Design the shaft that carries the robot's arm at the shoulder and brings it the drive's torque, 14 N m at the peak. Depths count down from its top face, on which the arm's bridge plate lies with four 3.4 mm holes on radius 14.

Two matched 71804 bearings (bore 20) have their inner rings at depths 8 to 15 and 35 to 42, a spacer between them; the stack must be clamped from below. The drive's hollow 14 mm shaft reaches up to depth 18. Its key is 5 wide, stands 1.1 proud and bears from 20 to 40. One radian here moves the hand 364 mm, so play is unwelcome. Hoses and wires come up the middle and bend away over the top.

Room: a fixed hub ends at depth 5.7 and has a 29 mm bore, a stop pin leaves radius 19 free above it, and the drive's face is at 51. Cleanroom; twenty a year.

Bearings, drive and arm must share one axis, so seats, thread and bore are turned in one chucking from 303 stainless. The keyway is broached.

The head is 36 across and 5 thick. It clears the fixed hub by 0.7 and the stop pin by 1, and holds four M3 threads for the bridge. Below it a 23.5 shoulder bears on the upper inner ring. An M20 x 1 thread at the lower end takes the nut that clamps the stack. The shaft ends at 48, 3 short of the drive.

The keyway is 4.98 wide for a 5 mm key, because play at radius 7.5 would grow 49-fold at the hand. At 14 N m the key presses with 1.87 kN on 20 x 1.1 mm, or 85 MPa. The thread's relief leaves just 0.7 mm of wall at the keyway, but lies below the key and carries no drive torque.

A 3.5 chamfer eases the hoses over the top.

CAD program (CadQuery, mm):

```python
"""Shoulder shaft. z = 0 is the face under the bridge."""

import cadquery as cq

BEARINGS = {"608": (8, 22, 7), "688": (8, 16, 5), "6001": (12, 28, 8), "7007": (35, 62, 14), "71802": (15, 24, 5), "71804": (20, 32, 7)}
RELIEF_W, RELIEF_DEPTH = 2, 0.75  # reliefs of threads with a pitch of 1

ACTUATOR_SHAFT = 14
SHOULDER_BEARING_ZS = (792, 819)
SHOULDER_RACE_IN = 23.5
KEY_W = 5
KEYWAY = (KEY_W - 0.02, ACTUATOR_SHAFT / 2 + 1.2)  # DIN 6885-3, the low key 5 x 3 of a hollow shaft of 14; P9: any play here would show fifty-fold at the wafer
BRIDGE_Z = 834
BRIDGE_T = 5
BRIDGE_W = 36
BRIDGE_HUB_SCREWS = (14, 45, 360, 4)  # radius, start angle, angle, count
RING_NUT_H = 4


def stepped(start, *steps, bore):
    """A hollow shaft along z from start; each step is (diameter, where it ends)."""
    profile = [(bore / 2, start)]
    level = start
    for d, z in steps:
        profile += [(d / 2, level), (d / 2, z)]
        level = z
    profile.append((bore / 2, level))
    return cq.Workplane("XZ").polyline(profile).close().revolve(360, (0, 0), (0, 1))


def thread_steps(m, shoulder):
    """Steps of a shaft whose fine thread ends in a relief at the shoulder of what its nut clamps."""
    return (m, shoulder - RELIEF_W / 2), (m - 2 * RELIEF_DEPTH, shoulder + RELIEF_W / 2)


SHOULDER_NUT_Z = SHOULDER_BEARING_ZS[0] - RING_NUT_H

d, _, width = BEARINGS["71804"]
end, seat, head = SHOULDER_NUT_Z - 2 - BRIDGE_Z, SHOULDER_BEARING_ZS[1] + width - BRIDGE_Z, -BRIDGE_T

piece = stepped(
    end,
    *thread_steps(d, SHOULDER_BEARING_ZS[0] - BRIDGE_Z),
    (d, seat),
    (SHOULDER_RACE_IN, head),
    (BRIDGE_W, 0),
    bore=ACTUATOR_SHAFT,
)
piece = piece.faces("<Z").edges().chamfer(0.7)
piece = piece.faces(">Z").edges(cq.selectors.RadiusNthSelector(0)).chamfer(3.5)  # the loom bends over this mouth

keyway = cq.Workplane("XY", origin=(0, 0, end)).box(KEYWAY[1], KEYWAY[0], -end, centered=(False, True, False))
screws = cq.Workplane("XY").polarArray(*BRIDGE_HUB_SCREWS).circle(3 / 2).extrude(head)

result = piece.cut(keyway).cut(screws)
```
